The base of a tiny servo's housing closes it from below and carries the control board; 500,000 a year are needed. Measured from the centre of its underside, it meets a 20.2 x 8.5 mm case at z = 6.1, whose 0.85 mm pegs, 1 mm long, come down at (-8.85, 3) and (8.85, -3), while screws of 0.8 mm with heads of 1.6 x 0.6 mm pass up at the other two corners and must not stand out below. Inside are a board of 10.8 x 6.1 x 0.8 mm centred at x = -2.4, underside at z = 3.2 with parts hanging from it, held down by prongs at x = 0.2; and a 6 mm motor at x = 6.15, its can ending at z = 1.8 and its 3.2 mm rear boss at 1.1. A ribbon of 2.55 x 0.85 mm leaves at the -x end from z = 4, under a tongue of the case above, and a 7.2 mm sticker, 0.1 mm thick, sits on the base at x = 0.8.

A deep cup, open at the seam, takes board and motor together and comes straight out of its mould. Straight ledges, stops and screw holes, the last 5.3 mm deep, would drag on the steel. So ledges and stops have the walls' 0.6 degrees, widening to the foot, and the screw holes 0.25 degrees, from 0.9 mm at the notch to 0.95 mm at the seam. I use PC with 1 mm walls and a floor of 1.05 mm above the sticker's recess.

Four narrow ledges, 0.6 mm wide at the top, carry the board at its long edges, where it has no parts, and leave 2.05 mm under it. Stops 0.05 mm from its end, measured at their top, keep it from pressing on the motor. With 0.15 mm they would stand at x = 3.15, level with the can's side, and the board would meet both at once; at x = 3.05 they leave 0.1 mm of air between a board on its stops and the can. The solid end of the cup is hollowed to a radius of 3.1 mm round the can, which thins the end wall to 0.8 mm, and the plastic to 0.41 mm beside the corner holes and 0.35 mm over the notches' inner corners. A seat 3.7 mm across and 0.15 mm deep gives the rear boss 0.1 mm of air.

The corners are notched 0.8 mm deep, so the screw heads lie 0.2 mm inside the base; all four have the notch, though two stay empty. The lead's slot is 2.65 mm wide at its foot and opens upward at 3 degrees a side, so the tongue above can close it without scraping. The sticker lies flush in a 0.1 mm recess.

CAD program (CadQuery, mm):

```python
"""Bottom cover."""

from math import radians, tan
import cadquery as cq

LENGTH = 20.2
WIDTH = 8.5
CORNER_R = 0.5  # leaves over 1 mm outside the case screws, measured across the corner
WALL, PLATE = 1, 1.05  # upright walls; floor. They feed the short thinner places beside motor and screws
DRAFT = 0.6  # degrees
SHUT_OFF = 3  # degrees, where steel shuts on steel
EDGE_R = 0.3
INSIDE_R = 0.2
LOWER_SEAM = 6.1
POST_X, POST_Y = 8.85, 3  # set in to leave 0.78 mm between the screw holes and the sides, at the seam
POST_FACE_X, POST_FACE_Y, POST_R = 7.95, 1.45, 0.5  # the posts' inner corner
SCREW_POSTS = [(-POST_X, -POST_Y), (POST_X, POST_Y)]
PEG_POSTS = [(-POST_X, POST_Y), (POST_X, -POST_Y)]
PEG_D, PEG_PLAY = 0.85, 0.05  # the pegs set the case parts to each other
PEG_HOLE_DEPTH = 3
NOTCH_X = 7.8  # where the bottom cover's corner notches begin
NOTCH_Y = 2.1
NOTCH_R = 1
NOTCH_DEPTH = 0.8
CASE_SCREW_CLEAR_D = 0.9  # at the notch
CASE_SCREW_DRAFT = 0.25  # degrees; less than the walls', to spare the plastic beside the holes
MOTOR_X = 6.15
SLIP = 0.1  # between pieces that only go together
MOTOR_D = 6
MOTOR_SEAT_D, MOTOR_SEAT_DEPTH = 3.7, 0.15  # in the bottom cover's floor, under the motor
BOARD_LENGTH = 10.8
BOARD_THICK = 0.8
BOARD_X = -2.4
BOARD_Z = 3.2
BOARD_TOP = BOARD_Z + BOARD_THICK
BOARD_PLAY = 0.05  # so the stops hold the board 0.1 off the motor's can
LEDGE_XS, LEDGE_Y = [-5.3, 2.9], 2.6  # under the board's edges, where it has no parts
BOARD_STOP_Y = 2.2  # stops at the board's motor end
RIB = 0.6
CORE_D = 0.85
LEAD_SLOT = 3 * CORE_D + 0.1
FILM = 0.1
STICKER_D, STICKER_X = 7.2, 0.8
FLOOR = PLATE + FILM


def level(z, x=0):
    return cq.Workplane("XY", origin=(x, 0, z))


def corners(x, y, radius, height):
    """All that lies beyond x and y, in each of the four corners, from z = 0 up to the height."""
    return (
        level(0)
        .rarray(2 * x + WIDTH, 2 * y + WIDTH, 2, 2)
        .rect(WIDTH, WIDTH)
        .extrude(height)
        .edges("|Z")
        .fillet(radius)
    )


def case_room(z, end):
    """The inside of the case at its seam, as far as x = end: the walls, and a post in each corner."""
    inside_x, inside_y = LENGTH / 2 - WALL, WIDTH / 2 - WALL
    return (
        level(z)
        .moveTo(end, inside_y)
        .lineTo(-POST_FACE_X, inside_y)
        .lineTo(-POST_FACE_X, POST_FACE_Y + POST_R)
        .tangentArcPoint((-POST_R, -POST_R))
        .lineTo(-inside_x, POST_FACE_Y)
        .lineTo(-inside_x, -POST_FACE_Y)
        .lineTo(-POST_FACE_X - POST_R, -POST_FACE_Y)
        .tangentArcPoint((POST_R, -POST_R))
        .lineTo(-POST_FACE_X, -inside_y)
        .lineTo(end, -inside_y)
        .close()
    )


def floor_blocks(points, length, width, top):
    """Blocks on the floor, sized at their tops and widening to the foot."""
    flare = (top - FLOOR) * tan(radians(DRAFT))
    return (
        level(FLOOR)
        .pushPoints(points)
        .rect(length + 2 * flare, width + 2 * flare)
        .extrude(top - FLOOR, taper=DRAFT)
    )


outline = cq.Sketch().rect(LENGTH, WIDTH).vertices().fillet(CORNER_R)
cover = (
    level(LOWER_SEAM)
    .placeSketch(outline)
    .extrude(-LOWER_SEAM, taper=DRAFT)
    .faces("<Z")
    .edges()
    .fillet(EDGE_R)
    .cut(corners(NOTCH_X, NOTCH_Y, NOTCH_R, NOTCH_DEPTH))
)
room = (
    case_room(LOWER_SEAM, MOTOR_X + WALL)
    .extrude(FLOOR - LOWER_SEAM, taper=DRAFT)
    .edges("not >Z")
    .fillet(INSIDE_R)
    .cut(corners(NOTCH_X - RIB, NOTCH_Y - RIB, NOTCH_R + RIB, NOTCH_DEPTH + RIB))
)
cover = cover.cut(room)

# Ledges under the board, and stops at its end
ledges = [(x, side * (LEDGE_Y + WALL / 2)) for x in LEDGE_XS for side in (-1, 1)]
cover = cover.union(floor_blocks(ledges, RIB, WALL, BOARD_Z))
stop_length = MOTOR_D / 2
stop_width = (WIDTH - WALL) / 2 - BOARD_STOP_Y
stop_x = BOARD_X + BOARD_LENGTH / 2 + BOARD_PLAY + stop_length / 2
stops = [(stop_x, side * (BOARD_STOP_Y + stop_width / 2)) for side in (-1, 1)]
cover = cover.union(floor_blocks(stops, stop_length, stop_width, BOARD_TOP))

# Relief round the motor, and a shallow seat under it
cover = cover.cut(level(FLOOR, MOTOR_X).circle(MOTOR_D / 2 + SLIP).extrude(LOWER_SEAM, taper=-DRAFT))
cover = cover.cut(level(FLOOR, MOTOR_X).circle(MOTOR_SEAT_D / 2).extrude(-MOTOR_SEAT_DEPTH))

# Slot for the lead
foot = LEAD_SLOT / 2
top = foot + (LOWER_SEAM - BOARD_TOP) * tan(radians(SHUT_OFF))
lead_slot = (
    cq.Workplane("YZ")
    .polyline([(-foot, BOARD_TOP), (foot, BOARD_TOP), (top, LOWER_SEAM), (-top, LOWER_SEAM)])
    .close()
    .extrude(-(LENGTH / 2 + 1))
)
cover = cover.cut(lead_slot)

# Corner holes: through for the case screws, blind for the pegs of the part above
screw_holes = (
    level(LOWER_SEAM)
    .pushPoints(SCREW_POSTS)
    .circle(CASE_SCREW_CLEAR_D / 2 + (LOWER_SEAM - NOTCH_DEPTH) * tan(radians(CASE_SCREW_DRAFT)))
    .extrude(-LOWER_SEAM, taper=CASE_SCREW_DRAFT)
)
peg_holes = (
    level(LOWER_SEAM)
    .pushPoints(PEG_POSTS)
    .circle((PEG_D + PEG_PLAY) / 2)
    .extrude(-PEG_HOLE_DEPTH, taper=DRAFT)
)
cover = cover.cut(screw_holes).cut(peg_holes)

# Seat that keeps the sticker flush
cover = cover.cut(level(0, STICKER_X).circle(STICKER_D / 2 + FILM).extrude(FILM))

result = cover
```
